- Front cover and mounting flange of an oil cylinder: 14 MPa, 21 at proof, 50.3 kN push. 600 a year, in coolant mist.
- Datum: the mounting face. The spindle housing has a centring ring of 90 mm, 5 high, and eight M8 threads on a 145 circle, first at 30°.
- The barrel (130 outside, 70 bore) starts at 43.5. It has twelve M5 threads, 12 deep, on a 120 circle, first at 15°.
- The piston stops at 53.5 and needs oil there while seated.
- A 32 mm rod passes through. Retracted, its flats and taper reach 18.3 deep and mustn't touch the wiper.
- Bought seals: wiper 32 x 40 x 4, rod seal 32 x 40 x 5, O-ring 66 x 2 with a 1.25 backup ring.
- Guide bush: 45 mm, 10 long, plus a 39.7 pilot, 2 long; circlip 45 x 1.75. Both come out with hand tools from the barrel side.
- Hose: G1/4 at 270°, hexagon 22.

The rod, the housing and the hose each fix a depth, so I stack the head from the mounting face.

- A pocket 50 wide and 20.5 deep keeps the wiper 2.2 mm behind the rod's taper.
- Wiper, seal, bush and circlip follow. The 45 mm bush seat is open towards the barrel.
- The flange is 160 x 20. The port's axis lies at 33, so a 22 mm hexagon, 12.7 to its corner, just clears the flange.
- The neck is 130, which leaves 1 mm beside an M8 head.
- The barrel's screws enter from below. Counterbores 12 deep sink their heads, and M5 x 40 screws reach 8.5 mm into the barrel.
- Oil runs through 5 mm drillings into a bay and a recess, 52 x 2, in the spigot. The piston rests on the rim around it and still gets oil.

C45 bar, turned, then drilled and tapped on the mill and blackened, needs no pattern.

The part in build123d (millimetres):

```python
"""Front head."""

from math import radians, tan
from build123d import *

BORE = 70
EDGE = 0.5  # broken edges
LEAD_L, LEAD_R = 2, 0.7  # length of the seals' lead-ins; rise of those in bores
FIT = 0.05  # play of the spigot in the barrel
POINT = 140  # drill point
FLANGE_D, FLANGE_H, NECK_R = 160, 20, 0.8
MOUNT_CIRCLE, MOUNT_N, MOUNT_START, MOUNT_D = 145, 8, 30, 9  # ISO 273 holes for M8, in the middle of the ledge
BODY_D = 130
HEAD_H = 43.5
REGISTER_D, REGISTER_H = 90, 6  # H8 recess, centres the cylinder on the spindle housing
POCKET_D, POCKET_H = 50, 20.5  # keeps the rod's flats out of the wiper
SPIGOT_H = 10
RECESS_D, RECESS_H = 52, 2  # lets oil reach the seated piston, which stops on the rim around it
BAY_D, BAY_R = 8, 27  # joins the oil way to the recess
COVER_GROOVE_D, COVER_GROOVE_W = 67, 4
COVER_GROOVE_Z = LEAD_L + 2  # a land in the plain bore bears the backup ring and centres the cover
M5_CLEAR = 5.5
SCREW_CIRCLE, SCREW_N, SCREW_START = 120, 12, 15
COUNTERBORE_D, COUNTERBORE_H = 10, 12  # under the flange
PORT_D = 13.16
PORT_CORE = 11.8
PORT_TAP, PORT_DRILL = 16, 19  # 12.5 of full thread, and the tap's lead
PORT_SEAT_D, PORT_SEAT_H = 20, 0.8  # flat seat for the fitting
HEAD_PORT_Z = FLANGE_H + 13  # a fitting of 22 across flats clears the flange
OIL_D, OIL_R, OIL_OFFSET = 5, 28, 3  # drillings; the radial one lies 3 above the port's axis
MOUTH_STEP, MOUTH_H = 3, 1
SEAL_STEP, LAND_GAP = 4, 0.15  # from the rod to groove floors and lands
WIPER_W = 4
SEAL_Z = 7.5
BUSH_Z, BUSH_L = 13, 12  # the bush closes the seal's groove, and slides out for a new seal
BUSH_D = {18: 30, 32: 45}  # by the rod's diameter
CIRCLIP = {30: (31.4, 1.2, 3, 4.8), 45: (47.5, 1.75, 4.3, 6.2)}
CLIP_PLAY = 0.1
CLIP_Z = BUSH_Z + BUSH_L + CLIP_PLAY
ROD_D = 32
UP = (Align.CENTER, Align.CENTER, Align.MIN)
CUT = Mode.SUBTRACT
SCREW_PLACES = PolarLocations(SCREW_CIRCLE / 2, SCREW_N, SCREW_START).locations
MOUNT_PLACES = PolarLocations(MOUNT_CIRCLE / 2, MOUNT_N, MOUNT_START).locations


def disc(d, z, h, mode=Mode.ADD):
    with Locations((0, 0, z)):
        Cylinder(d / 2, h, align=UP, mode=mode)


def turned(outline, mode=Mode.ADD):
    """Revolves an outline of (radius, z) about the axis."""
    with BuildSketch(Plane.XZ) as section:
        Polygon(*outline, align=None)
    revolve(section.sketch, Axis.Z, mode=mode)


def ring(bore, d, z, h, mode=Mode.ADD):
    turned([(bore / 2, z), (d / 2, z), (d / 2, z + h), (bore / 2, z + h)], mode)


def rims(piece, *places):
    """The round edges at each (diameter, z)."""
    return [e for e in piece.edges().filter_by(GeomType.CIRCLE) for d, z in places
            if abs(2 * e.radius - d) < 0.001 and abs(e.arc_center.Z - z) < 0.001]


def point_h(d, angle=POINT):
    return d / 2 / tan(radians(angle / 2))


def blind_hole(d, depth, thread=None, thread_depth=0):
    """What a drill, and a tap after it, take out along +z."""
    with BuildPart() as hole:
        turned([(0, 0), (d / 2, 0), (d / 2, depth), (0, depth + point_h(d))])
        if thread:
            disc(thread, 0, thread_depth)
    return hole.part


def port_seat(d, z):
    """The middle of a port's seat on a cover of diameter d; z points inward."""
    return Location((0, PORT_SEAT_H - d / 2, z), (-90, 0, 0))


def cover_features(cover, d, h, rod, gland_z, port_z):
    """Spigot, gland, screw circle, port and oil drillings."""
    top, spigot = h + SPIGOT_H, BORE - FIT
    disc(spigot, h, SPIGOT_H)
    chamfer(rims(cover, (d, h), (spigot, top)), EDGE)
    ring(COVER_GROOVE_D, BORE, h + COVER_GROOVE_Z, COVER_GROOVE_W, CUT)
    disc(RECESS_D, top - RECESS_H, RECESS_H, CUT)
    disc(rod + 2 * LAND_GAP, 0, top, CUT)
    disc(rod + 2 * MOUTH_STEP, gland_z, MOUTH_H, CUT)
    disc(rod + 2 * SEAL_STEP, gland_z + MOUTH_H, WIPER_W, CUT)
    housing, seat, ledge = rod / 2 + SEAL_STEP, BUSH_D[rod], gland_z + BUSH_Z + LEAD_L
    turned([(0, gland_z + SEAL_Z), (housing, gland_z + SEAL_Z), (housing, ledge - LEAD_L), (housing + LEAD_R, ledge), (0, ledge)], CUT)
    disc(seat, ledge, top, CUT)
    chamfer(rims(cover, (seat, top - RECESS_H)), EDGE)
    clip_d, clip_t = CIRCLIP[seat][:2]
    disc(clip_d, gland_z + CLIP_Z, clip_t + CLIP_PLAY, CUT)
    with Locations(SCREW_PLACES):
        disc(M5_CLEAR, 0, h, CUT)
    with Locations(port_seat(d, port_z)):
        disc(PORT_SEAT_D, -2 * PORT_SEAT_H, 2 * PORT_SEAT_H, CUT)
        disc(PORT_CORE, 0, PORT_DRILL, CUT)
        disc(PORT_D, 0, PORT_TAP, CUT)
    with Locations(port_seat(d, port_z + OIL_OFFSET)):
        add(blind_hole(OIL_D, d / 2 - PORT_SEAT_H - OIL_R + OIL_D / 2), mode=CUT)
    with Locations((0, -BAY_R)):
        disc(BAY_D, top - RECESS_H, RECESS_H, CUT)
    with Locations(Location((0, -OIL_R, top), (180, 0, 0))):
        add(blind_hole(OIL_D, top - port_z - OIL_OFFSET + EDGE), mode=CUT)


with BuildPart() as head:
    disc(FLANGE_D, 0, FLANGE_H)
    disc(BODY_D, 0, HEAD_H)
    fillet(rims(head, (BODY_D, FLANGE_H)), NECK_R)
    disc(REGISTER_D, 0, REGISTER_H, CUT)
    disc(POCKET_D, 0, POCKET_H, CUT)
    with Locations(MOUNT_PLACES):
        disc(MOUNT_D, 0, FLANGE_H, CUT)
    with Locations(SCREW_PLACES):
        disc(COUNTERBORE_D, 0, COUNTERBORE_H, CUT)
    chamfer(rims(head, (FLANGE_D, 0), (FLANGE_D, FLANGE_H), (REGISTER_D, 0), (MOUNT_D, FLANGE_H)), EDGE)
    cover_features(head, BODY_D, HEAD_H, ROD_D, POCKET_H, HEAD_PORT_Z)

result = head.part
```
